This panel closes the underside of a spraying drone's fuselage and carries the electronics in its nose. Positions are in mm from the fuselage's centre, x right, y forward.

1. Frame above: outer faces at x ±150 and y ±100, with the side beams running on to y ±136; M4 threads at (±145, ±60) and (±75, ±95).
2. Nose cover: its flange is 114 either side to y 231, then narrows to 107.6 at y 414. M3 screws at (±109, 125), (±109, 235), (±104.5, 360).
3. Units above, on M3 screws or standoffs: (±66, 190 and 240), (±50, −4 and 58), (±30, 335), (±18, 384), and at y 376 x −86, −30, 40, 76.
4. Passages: 38 mm radar face (−58, 376); 14 mm lens (58, 376); M16 socket (30, −76); grommets for 14 mm holes (±96, −81.5).
5. Units: 0.38 kg at y 215, 0.2 kg at 335, 0.13 kg at 376; landings of 5 g.
6. Rain gets in and must get out.
7. 5,000 a year.

Everything here lies in one plane, so a flat sheet does the job, and 43 holes at 5,000 a year pay for a die that pierces and then blanks. I use 2 mm 5052-H32, powder-coated against the wet.

The nose overhangs the frame's front beam by 314 mm. At 5 g the units and the plate's own overhang, 0.38 kg centred 147 mm out, bend the plate with about 8.9 N m at that beam's front face. Over 300 mm of width that is 8,900 / (300 × 2² / 6) = 45 MPa, well within this alloy.

The outline follows the frame, steps in under the side beams' front ends and then follows the nose cover's flange. Eight 4.5 mm holes take the frame screws. The 22 M3 places get 4.2 mm holes for self-clinching nuts, since 2 mm of aluminium is too thin for a lasting M3 thread. The radar's opening is 40 mm and the lens's 16 mm, 1 mm clear all round. Four 5 mm holes near the fuselage's corners let water out. They don't drain the nose: the frame's front beam stands on the plate and dams it off, and the radar and camera cover their own openings. The nose therefore has four 5 mm holes of its own, at (±94, 110) and (±88, 350), inside its cover's walls and clear of the units. The rear two leave 290 of the plate's 300 mm of width, which raises the 45 MPa to 46 over the width that is left. At the edges of these holes the stress about doubles, to some 90 MPa, still under half of the alloy's yield strength of about 190.

CAD program (OpenSCAD, mm):

```openscad
// Belly plate.

$fn = 96;

CLEAR_M4 = 4.5;  // ISO 273 medium clearance hole
CLINCH_HOLE = 4.2;
BOTH = [1, -1];

// A whole outline from its corners at u > 0.
function mirrored(half) = [
    each half,
    for (k = [len(half) - 1 : -1 : 0]) [-half[k][0], half[k][1], half[k][2]]
];

function grid(u, v) = [for (a = BOTH, b = BOTH) [a * u, b * v]];

function unit(v) = v / norm(v);

// Points of the arc that rounds the corner at point, between the directions come and go.
function bend(point, come, go, radius) =
    let (
        turn = atan2(cross(come, go), come * go),
        side = sign(turn) * [-come[1], come[0]],
        start = point - come * radius * tan(abs(turn) / 2),
        steps = max(4, ceil($fn * abs(turn) / 360))
    )
    [for (i = [0 : steps])
        let (a = abs(turn) * i / steps)
        start + radius * (come * sin(a) + side * (1 - cos(a)))];

// The points of an outline through counterclockwise corners [u, v, radius].
function outline(corners) =
    let (n = len(corners), points = [for (c = corners) [c[0], c[1]]])
    [for (k = [0 : n - 1])
        each bend(points[k],
                  unit(points[k] - points[(k + n - 1) % n]),
                  unit(points[(k + 1) % n] - points[k]),
                  corners[k][2])];

BODY_X = 150;
BAR = 10;
BULKHEAD_Y = 100;
TIE_Y = BULKHEAD_Y - BAR / 2;  // middle of the front and rear beams' undersides
BEAM_END = 136;
BELLY_T = 2;
BELLY_SCREWS = [each grid(BODY_X - BAR / 2, 60), each grid(75, TIE_Y)];
NOSE_TIP = 404;
NOSE_FLANGE = 10;
NOSE_BRIM = [[114, 231, 200], [107.6, NOSE_TIP + NOSE_FLANGE, 38]];
NOSE_SCREWS = [for (p = [[109, 125], [109, 235], [104.5, 360]], s = BOTH) [s * p[0], p[1]]];
BELLY = mirrored([
    [BODY_X, -BULKHEAD_Y, 4],
    [BODY_X, BEAM_END - 20, 10],
    [114, BEAM_END + 20, 20],
    each NOSE_BRIM
]);
HUB_Y = 27;
HUB_BOARD_HOLES = grid(50, 31);
COMPUTER_Y = 215;
COMPUTER_FEET = grid(66, 25);
RADAR_Y = 335;
YOKE_SCREWS = [for (s = BOTH) [s * 30, RADAR_Y]];
TERRAIN_AT = [-58, 376];
DOWN_CAMERA_AT = [58, 376];
FRONT_CAMERA_AT = [0, 384];
TERRAIN_EAR = 28;
CAMERA_EAR = 18;
RISER_X = 96;
RISER_Y = -81.5;
PAYLOAD_AT = [30, -76];
PAYLOAD_D = 16;
GROMMET_D = 14;
SENSOR_SCREWS = [
    for (sensor = [[TERRAIN_AT, TERRAIN_EAR], [DOWN_CAMERA_AT, CAMERA_EAR], [FRONT_CAMERA_AT, CAMERA_EAR]], s = BOTH)
        sensor[0] + [s * sensor[1], 0]
];
UNIT_SCREWS = [
    for (p = COMPUTER_FEET) p + [0, COMPUTER_Y],
    each SENSOR_SCREWS,
    each YOKE_SCREWS
];
STANDOFFS = [for (p = HUB_BOARD_HOLES) p + [0, HUB_Y]];
GROMMETS = [for (s = BOTH) [s * RISER_X, RISER_Y]];
DRAINS = [
    each grid(132, 82),
    for (p = [[94, 110], [88, 350]], s = BOTH) [s * p[0], p[1]]  // these four drain the nose, which the front beam dams off
];
BELLY_NUTS = [each NOSE_SCREWS, each UNIT_SCREWS, each STANDOFFS];
BELLY_HOLES = [
    [BELLY_SCREWS, CLEAR_M4],
    [BELLY_NUTS, CLINCH_HOLE],
    [GROMMETS, GROMMET_D],
    [DRAINS, 5],
    [[PAYLOAD_AT], PAYLOAD_D + 0.2],
    [[TERRAIN_AT], 40],
    [[DOWN_CAMERA_AT], 16]
];

linear_extrude(BELLY_T)
    difference() {
        polygon(outline(BELLY));
        for (holes = BELLY_HOLES, place = holes[0])
            translate(place) circle(d = holes[1]);
    }
```
